To keep a delivery robot off the stairs, a small range sensor looks at the floor ahead through a slot in the front skirt. Design what holds it under the cabinet floor.

Work in the sensor's own vertical plane: y from midway between the wheels (front negative), heights down from the floor's underside.
- The floor has M4 threads at y = −152 and −134. Its front edge is at y = −165.
- The sensor's eye belongs at y = −223.7, 30.2 mm down, looking forward and 28 degrees below level.
- The sensor is 16 wide, 10 high and 30 mm long, and weighs 6 g. Its upper face has M3 threads 12 and 22 mm behind the eye.
- Free width: 30 mm.

The eye is 359 mm above the ground, so aim matters more than strength. Two per robot, 2,000 a year.

At this height and dip, one degree of error moves the spot on the ground by about 28 mm. The bracket therefore needs one accurate bend and no adjustment.

It is a 16 mm strip of 2 mm galvanised steel, laser-cut and bent once by 28 degrees. The sensor weighs 6 g, so 2 mm is ample, and the zinc makes a further finish unnecessary indoors.

The flat foot lies against the floor under two M4 screws in 4.5 mm holes. Two screws in line with the view stop the strip from turning sideways. The foot runs on past the floor's edge to the bend at about y = −181.

From there the strip slopes down along the sensor's upper face, with two 3.4 mm holes for its M3 screws. It ends 7 mm behind the eye, so no metal enters the view. It is as wide as the sensor, which makes a crooked one easy to see.

The model, in CadQuery:

```python
"""Cliff bracket. Here z runs up from the ground, and the cabinet floor's underside is at z = 389; y is the brief's."""

from math import radians, tan
import cadquery as cq

CLEAR = {3: 3.4, 4: 4.5, 5: 5.5, 6: 6.6, 8: 9}  # ISO 273 medium
MARKER_Y = -231
MARKER_Z = 356
MARKER_T = 4
CLIFF_DIP = 28
CLIFF_W = 16
CLIFF_H = 10
CLIFF_NOSE = 5
CLIFF_SETBACK = 6
CLIFF_EYE = cq.Location((0, MARKER_Y + MARKER_T / 2, MARKER_Z), (90 + CLIFF_DIP, 0, 0)) * cq.Location((0, 0, -CLIFF_SETBACK))
CLIFF_HOLES, CLIFF_FEET = [(0, -12), (0, -22)], [(0, -152), (0, -134)]
BRACKET_T = 2
FLOOR_Z = 389


def pierce(plane, points, d, reach=8):
    """The cutter for holes through whatever lies within reach on both sides of the plane."""
    return cq.Workplane(plane).pushPoints(points).circle(d / 2).extrude(reach, both=True)


seat = cq.Plane(CLIFF_EYE * cq.Location(cq.Plane.named("XZ", (0, CLIFF_H / 2, 0))))
tip, foot = seat.toWorldCoords((0, -CLIFF_NOSE - 2, 0)), FLOOR_Z - BRACKET_T
tip_top = tip + seat.zDir * -BRACKET_T if seat.zDir.z < 0 else tip + seat.zDir * BRACKET_T
knee = tip.y + (foot - tip.z) / tan(radians(CLIFF_DIP))
knee_top = knee - BRACKET_T * tan(radians(CLIFF_DIP / 2))
end = CLIFF_FEET[-1][1] + 8

bracket = (
    cq.Workplane("YZ")
    .polyline([
        (tip.y, tip.z),
        (knee, foot),
        (end, foot),
        (end, FLOOR_Z),
        (knee_top, FLOOR_Z),
        (tip_top.y, tip_top.z),
    ])
    .close()
    .extrude(CLIFF_W / 2, both=True)
    .edges(cq.selectors.NearestToPointSelector((0, knee, foot)))
    .fillet(BRACKET_T)
    .edges(cq.selectors.NearestToPointSelector((0, knee_top, FLOOR_Z)))
    .fillet(2 * BRACKET_T)
    .cut(pierce(cq.Plane.named("XY", (0, 0, foot)), CLIFF_FEET, CLEAR[4]))
    .cut(pierce(seat, CLIFF_HOLES, CLEAR[3]))
)

result = bracket
```
